Spine of a toy robot's legs: it swings 98° about the ankle and carries the chest. 100,000 a year, one each. Datum: ankle axis and middle plane; b = behind, u = up, in mm.

- Ankle: 4 mm shaft.
- Drive: a central tongue, 8 wide, 5.5 to 10 b, up to 24 u, brings 1.1 N m.
- Chest: 3 mm hinge pins at 3.1 b, 169.2 u; its lugs end 17.9 from the middle.
- Leg shells: flat seat at 10 b; 2.6 screws from behind, each side, at (out, u) 21.5, 25; 22, 73; 31.3, 115; 27, 149.
- Head: 41 wide clear, 96 to 158 u.
- Standing stop: ledge at 9.1 u, from 12.8 b, within 13.9 of the middle.
- Switch plungers: 22.5 out, 2 u; push to 9.8 b, left folded, right standing.
- Lamp socket, 4 x 5.6: passes at right, 26.8 out, 25 and 67 u.
- Roof: one of its screws, head 4.9, and the driver pass from the front, on the middle plane, 69 u.

Everything hangs on one flat seat, so the frame is a 2 mm ABS plate with its lugs moulded on. Slides form the cross holes for ankle shaft and hinge pins.

The head's window, 42 mm wide, leaves side rails only 6.5 mm wide. At 1.1 N m the chest hinge pushes with 6.5 N, 74 mm above the window's lower end. The bare rails would see about 55 MPa, too much for ABS. A 9 mm high rib on each brings that to about 6 MPa.

Two walls and a bridge in front form a socket for the tongue. Cross ribs behind it spread the push to a flange on each side, and two heels among them land on the standing stop.

Each ankle cheek carries a cam lobe of 10 mm radius, the two set 98° apart, so each presses its plunger at one end of the swing. Two slots pass the lamp socket. Knee blocks stand out in front.

CAD program (build123d, mm):

```python
"""Leg frame, drawn standing: x runs to the left, y to the back, z up. The ankle axis lies at y = -83, z = 43."""

import math
from build123d import *

WALL = 2.0
DRAFT = 1.0
COVE, ROOT = 0.9, 0.6  # radii of inside corners: between walls, and at the feet of ribs and posts
PIN_TIGHT = 2.97
SCREW_CLEAR = 2.8
ANKLE = (-83, 43)
ROOF_ROOT = (-16, 77)
NOSE_PIN, COWL_PIN = (-251, 22.5), (-183.5, 61)  # in the folded car
LIFT = 98  # swing of the legs
SHOULDER = (36, -224)
BAR_SWING = 60
LEVER_ARM, LEVER_SHUT = 12, 75  # the pushrod's post on the upper bar
SLIDER_PIN = (30, -191.5)
CRANK_SHUT = -38  # the roof link's crank that moves the slider


def polar(origin, radius, degrees):
    return origin[0] + radius * math.cos(math.radians(degrees)), origin[1] + radius * math.sin(math.radians(degrees))


def heading(a, b):
    return math.degrees(math.atan2(b[1] - a[1], b[0] - a[0]))


def turned(point, origin, degrees):
    return polar(origin, math.dist(origin, point), heading(origin, point) + degrees)


def knee_of(a, reach_a, b, reach_b):
    """Where two links from a and b meet, to the left of the line from a to b."""
    span = math.dist(a, b)
    return polar(a, reach_a, heading(a, b) + math.degrees(math.acos((reach_a**2 + span**2 - reach_b**2) / (2 * reach_a * span))))


NOSE_UP = turned(NOSE_PIN, ANKLE, -LIFT)
COWL_UP = knee_of(NOSE_UP, math.dist(NOSE_PIN, COWL_PIN), ROOF_ROOT, math.dist(ROOF_ROOT, COWL_PIN))
PITCH = heading(NOSE_PIN, COWL_PIN) - heading(NOSE_UP, COWL_UP)  # the chest's nose rises by this much
ROOF_SWING = (heading(ROOF_ROOT, COWL_PIN) - heading(ROOF_ROOT, COWL_UP)) % 360
LEVER, LEVER_OPEN = polar(SHOULDER, LEVER_ARM, LEVER_SHUT), polar(SHOULDER, LEVER_ARM, LEVER_SHUT - BAR_SWING)
PUSHROD = math.dist(SLIDER_PIN, LEVER)
STROKE = SLIDER_PIN[1] - LEVER_OPEN[1] - math.sqrt(PUSHROD**2 - (LEVER_OPEN[0] - SLIDER_PIN[0]) ** 2)
CRANK = STROKE / (math.cos(math.radians(CRANK_SHUT)) - math.cos(math.radians(CRANK_SHUT - ROOF_SWING + PITCH)))
CRANK_UP = polar(COWL_UP, CRANK, CRANK_SHUT - ROOF_SWING)


def plane(axis, at):
    """Sketches lie in (y, z) across x, in (x, z) across y, and in (x, y) across z."""
    return {"x": Plane.YZ.offset(at), "y": Plane.XZ.offset(-at), "z": Plane.XY.offset(at)}[axis]


def unit(axis):
    return Vector(*(float(axis == name) for name in "xyz"))


def poly(points, radius=0):
    """A polygon; a third number in a point is that corner's own radius."""
    area = sum(a[0] * b[1] - b[0] * a[1] for a, b in zip(points, [*points[1:], points[0]]))
    points = points if area > 0 else points[::-1]
    edges, ends = [], []
    for before, here, after in zip([points[-1], *points], points, [*points[1:], points[0]]):
        r, at = here[2] if len(here) > 2 else radius, Vector(*here[:2])
        back, on = (Vector(*before[:2]) - at).normalized(), (Vector(*after[:2]) - at).normalized()
        half = math.radians(back.get_angle(on)) / 2
        if r and half < 1.55:
            a, b = at + back * (r / math.tan(half)), at + on * (r / math.tan(half))
            edges.append(Edge.make_three_point_arc(a, at + (back + on).normalized() * (r / math.sin(half) - r), b))
            ends.append((a, b))
        else:
            ends.append((at, at))
    edges += [Edge.make_line(a[1], b[0]) for a, b in zip(ends, [*ends[1:], ends[0]]) if (a[1] - b[0]).length > 1e-6]
    face = Face(Wire(edges))
    return face if face.normal_at().Z > 0 else -face


def both_sides(half):
    """The points of one half of an outline, and their mirror image."""
    return [*half, *((-p[0], *p[1:]) for p in half[::-1] if p[0])]


def rect(u0, u1, v0, v1, radius=0):
    return poly([(u0, v0), (u1, v0), (u1, v1), (u0, v1)], radius)


def disc(centre, d):
    return Face(Wire.make_circle(d / 2, Plane((*centre, 0))))


def arch(centre, d, foot, lean=1.5):
    """A round-topped lug or slot from its foot's level, widening toward the foot."""
    way = math.copysign(1, centre[1] - foot)
    a, b = polar(centre, d / 2, way * lean), polar(centre, d / 2, 180 - way * lean)
    spread = abs(a[1] - foot) * math.tan(math.radians(lean))
    feet = (b[0] - spread, foot), (a[0] + spread, foot)
    face = Face(Wire([Edge.make_three_point_arc(a, polar(centre, d / 2, way * 90), b), Edge.make_line(b, feet[0]), Edge.make_line(*feet), Edge.make_line(feet[1], a)]))
    return face if face.normal_at().Z > 0 else -face


def prism(axis, outline, start, end, draft=DRAFT):
    """An outline drawn out along an axis; it narrows from start to end by the draft."""
    base = plane(axis, start)
    solid = Solid.extrude(base * outline.face(), unit(axis) * (end - start))
    if draft:
        way = unit(axis) * math.copysign(1, end - start)
        walls = [f for f in solid.faces() if abs(f.normal_at().dot(way)) < 0.5]
        solid = solid.draft(walls, Plane(base.origin, z_dir=way), draft)
    return solid


def pad(axis, outlines, start, end, draft=DRAFT, mode=Mode.ADD):
    add([prism(axis, o, start, end, draft) for o in (outlines if isinstance(outlines, list) else [outlines])], mode=mode)


def pocket(axis, outlines, mouth, floor, draft=DRAFT):
    pad(axis, outlines, mouth, floor, draft, Mode.SUBTRACT)


def holes(axis, places, d, mouth, floor, draft=0):
    pocket(axis, [disc(p, d) for p in places], mouth, floor, draft)


def cross_bores(places, d, face):
    """A bore through a left and a right lug, with a lead-in at their outer faces."""
    end = [(d / 2, face - 0.45), (d / 2 + 0.6, face + 0.15), (d / 2, face + 0.15), (d / 2, face + 1), (0, face + 1)]
    bore = spindle([*end, *((r, -z) for r, z in end[::-1])])
    add([Pos(0, *place) * Rot(Y=90) * bore for place in places], mode=Mode.SUBTRACT)


def thinned(rise):
    """What each face of a lug has lost to its draft, so far from its root."""
    return abs(rise) * math.tan(math.radians(0.6))


def lug(across, side_view, a, b, axis, root, tip, draft=0.6):
    """A web between a and b across one axis; it thins along the pull axis, from root to tip."""
    span = (min(a, b), max(a, b))
    section = rect(*span, -400, 400) if "xyz".replace(axis, "")[0] == across else rect(-400, 400, *span)
    return prism(across, side_view, span[0] - 1, span[1] + 1, 0) & prism(axis, section, root, tip, draft)


def inside_corners(shape):
    """The edges at which two faces meet in a sharp inside corner."""
    sides = {}
    for face in shape.faces():
        for edge in face.edges():
            sides.setdefault(edge, []).append((face.normal_at(edge @ 0.5), edge % 0.5))
    shared = ((edge, *both) for edge, both in sides.items() if len(both) == 2)
    return [edge for edge, (first, along), (second, _) in shared if first.cross(along).dot(second) > 0 and first.get_angle(second) > 20]


def cove(builder, radius, where=lambda at: True):
    """Rounds the inside corners that the piece has so far, or those whose middle lies where asked."""
    fillet([edge for edge in inside_corners(builder.part) if where(edge.center())], radius)


def rounded(solid, axis, base, radius):
    """The solid with all its edges rounded but those of its base."""
    return solid.solid().fillet(radius, [edge for edge in solid.edges() if abs(edge.center().dot(unit(axis)) - base) > 1e-3])


def hollow(axis, outline, mouth, floor, radius=COVE, draft=DRAFT):
    """A pocket with rounded corners."""
    add(rounded(prism(axis, outline, mouth, floor, draft), axis, mouth, radius), mode=Mode.SUBTRACT)


def trim(axis, outline, parting, reach):
    """Cuts a plate and what stands on it back to an outline, with draft both ways from the parting."""
    add(prism(axis, outline, parting, parting + reach, 0.55) + prism(axis, outline, parting, parting - reach, 0.55), mode=Mode.INTERSECT)


def spindle(profile):
    """A body of revolution about z from its (radius, z) outline."""
    return Solid.revolve(Plane.XZ * poly(profile), 360, Axis.Z)


def pairs(*places):
    return [(side * u, v) for u, v in places for side in (1, -1)]


def left_and_right(*shapes):
    return [s for shape in shapes for s in (shape, shape.mirror(Plane.YZ))]


LEG_BACK = -73  # the leg shells lie on their frame here
LEG_X = 21.5  # each leg's middle
SECTOR_W = 8
TONGUE = (-77.5, -73, 67)  # the sector's tongue in the leg frame: front, back, top
ANKLE_SHAFT = 4
BRIDGE = 57
ROOT_LUG = (26.5, 30)
LIFT_TOP = 52.2  # the heels of the standing legs land here
LIMIT_X, LIMIT_Z, CAM_R = 19.6, 45, 10  # the limit switches' inner face and plunger, and the lobes that press them
LIMIT_TIP = 7.1
LIMIT_PRESS = 1.35
LIMIT_Y = ANKLE[0] + math.sqrt(CAM_R**2 - (LIMIT_Z - ANKLE[1]) ** 2) + LIMIT_TIP - LIMIT_PRESS
FRAME_BACK = LEG_BACK + WALL
SHIN_SCREW, THIGH_SCREWS, BELLY_SCREWS = (0, 68), [(22, 116), (31.3, 158)], [(27, 192)]  # from behind
NOSE_LUG, LEAD_HOLES = (18, 21.8), [(-26.8, 68), (-26.8, 110)]
ROOF_SCREWS = [(0, 112), (13, 224), (-13, 224)]


def ankle_cheek(way):
    """A cheek on the ankle shaft; its lobe presses a limit switch at one end of the lift."""
    press = heading(ANKLE, (LIMIT_Y - LIMIT_TIP + LIMIT_PRESS, LIMIT_Z))
    lobe = press - (LIFT if way > 0 else 0)
    track = [polar(ANKLE, CAM_R - 1.8 * min(max(abs(a - lobe) - 5, 0) / 24, 1), a) for a in (press + 5 - k * (LIFT + 10) / 18 for k in range(19))]
    side = poly([(LEG_BACK + 0.5, 57), (LEG_BACK + 0.5, 54), (LEG_BACK - 2, 52.5), *track, (-87, 36), (-88, 44), (-82, 55.5)])
    middle = way * (LIMIT_X + 2.9)
    return lug("x", side, middle - 2, middle + 2, "y", LEG_BACK + 1, -92)


BACK_X = 26
CARRIER_Z = (48.2, 50.2)
HINGE_FACES = {  # the pins go in from outside, until their heads meet these faces
    "root": ROOT_LUG[1] - thinned(ROOF_ROOT[1] - BRIDGE - 1.8), "cowl": BACK_X + 4 - thinned(COWL_PIN[1] - CARRIER_Z[1]),
    "nose": NOSE_LUG[1] - thinned(NOSE_UP[0] - LEG_BACK), "crank": 6.6 - thinned(CRANK_UP[0] + 11)}

heel = LIFT_TOP - 0.1
plan = [(0, 60), (6.6, 60), (6.6, heel), (13, heel), (14, 54), (33, 54), (33.5, 82), (31, 85), (31, 93), (33, 102), (33, 128), (27.5, 134), (27.5, 142), (35, 150), (35, 176), (36, 186), (36, 207), (26, 207), (24, 217), (NOSE_LUG[0], 217), (NOSE_LUG[0], 206.5), (0, 206.5)]
x0, x1 = LEG_X - 9.5, LEG_X + 9.4
knee = poly([(LEG_BACK, 83.4), (-84, 83.7), (-84.2, 84.6), (-90.3, 84.8, 3.1), (-90.3, 91.4, 3.1), (LEG_BACK, 91.8)])
with BuildPart() as frame:
    pad("y", rect(-40, 40, 45, 220), FRAME_BACK, LEG_BACK)
    pad("y", [rect(s * 21.2, s * 23, 120, 187) for s in (1, -1)], LEG_BACK, -82)
    pad("y", [rect(s * 4.4, s * 6.2, TONGUE[2] + 1, 108) for s in (1, -1)], LEG_BACK, -76)
    # ribs on the back carry the sector's push out to two flanges; their heels are the standing stop
    pad("y", [*(rect(-30, 30, z - 1.1, z + 1.1) for z in (61.7, 74.3)), *(rect(s * 6.9, s * 10.3, heel - 2, 74.5) for s in (1, -1))], FRAME_BACK, FRAME_BACK + 3.3, 0.6)
    flange = poly([(FRAME_BACK, 54.3), (FRAME_BACK + 8, 58), (FRAME_BACK + 8, 95), (FRAME_BACK + 3.5, 127), (FRAME_BACK, 127.6)])
    add(left_and_right(lug("x", flange, 29.1, 30.9, "y", FRAME_BACK, FRAME_BACK + 9)))
    cove(frame, ROOT)
    trim("y", poly(both_sides(plan)), FRAME_BACK, 12)
    pocket("y", rect(-21, 21, 138, 201.5, 4), FRAME_BACK, LEG_BACK - ROOT, 0)  # the head passes through here
    # knee blocks
    add(left_and_right(lug("x", knee, x0, x1, "y", LEG_BACK, -91, DRAFT),
                       prism("z", arch((LEG_X, -82.6), 12, LEG_BACK), 77.5, 84, 0) & prism("y", rect(0, 40, 77.6, 85), LEG_BACK, -90)))
    for s in (1, -1):
        hollow("y", rect(s * (x0 + 2), s * (x1 - 2), 85.8, 89.8), FRAME_BACK + ROOT, -87.5)
        hollow("y", rect(s * (LEG_X - 3.6), s * (LEG_X + 3.6), 79.6, 83), FRAME_BACK, -84)
    # ankle cheeks, and the socket for the sector's tongue
    add([ankle_cheek(1), ankle_cheek(-1)])
    socket = poly([(LEG_BACK, 70), (LEG_BACK, 54), (TONGUE[0] - 2, 54.2), (TONGUE[0] - 2, 59.8), (TONGUE[0], 69)])
    add(left_and_right(lug("x", socket, SECTOR_W / 2, 6.4, "y", LEG_BACK, -81)))
    pad("y", rect(-5, 5, 54.3, 59.7), TONGUE[0], TONGUE[0] - 2, 0)
    cross_bores([ANKLE], ANKLE_SHAFT + 0.1, LIMIT_X + 4.9 - thinned(ANKLE[0] - LEG_BACK - 1))
    nose = poly([(LEG_BACK, 203), (NOSE_UP[0] - 3.7, NOSE_UP[1] - 4.5, 3), (NOSE_UP[0] - 3.7, NOSE_UP[1] + 4, 3.4), (LEG_BACK, 216.6)])
    add(left_and_right(lug("x", nose, *NOSE_LUG, "y", LEG_BACK, -85)))
    cove(frame, ROOT, lambda at: at.Z > 205 and abs(abs(at.X) - NOSE_LUG[1]) < 0.01)
    cross_bores([NOSE_UP], PIN_TIGHT, HINGE_FACES["nose"])
    holes("y", pairs((LEG_X, SHIN_SCREW[1]), *THIGH_SCREWS, *BELLY_SCREWS), SCREW_CLEAR, FRAME_BACK, LEG_BACK)
    holes("y", ROOF_SCREWS[:1], 7.5, FRAME_BACK, LEG_BACK)  # a driver reaches the roof's screw through here
    pocket("y", [rect(x - 2.2, x + 2.2, z - 3.1, z + 3.1, 0.5) for x, z in LEAD_HOLES], FRAME_BACK + ROOT, LEG_BACK, 0)  # the headlight leads pass with their socket

result = frame.part
```
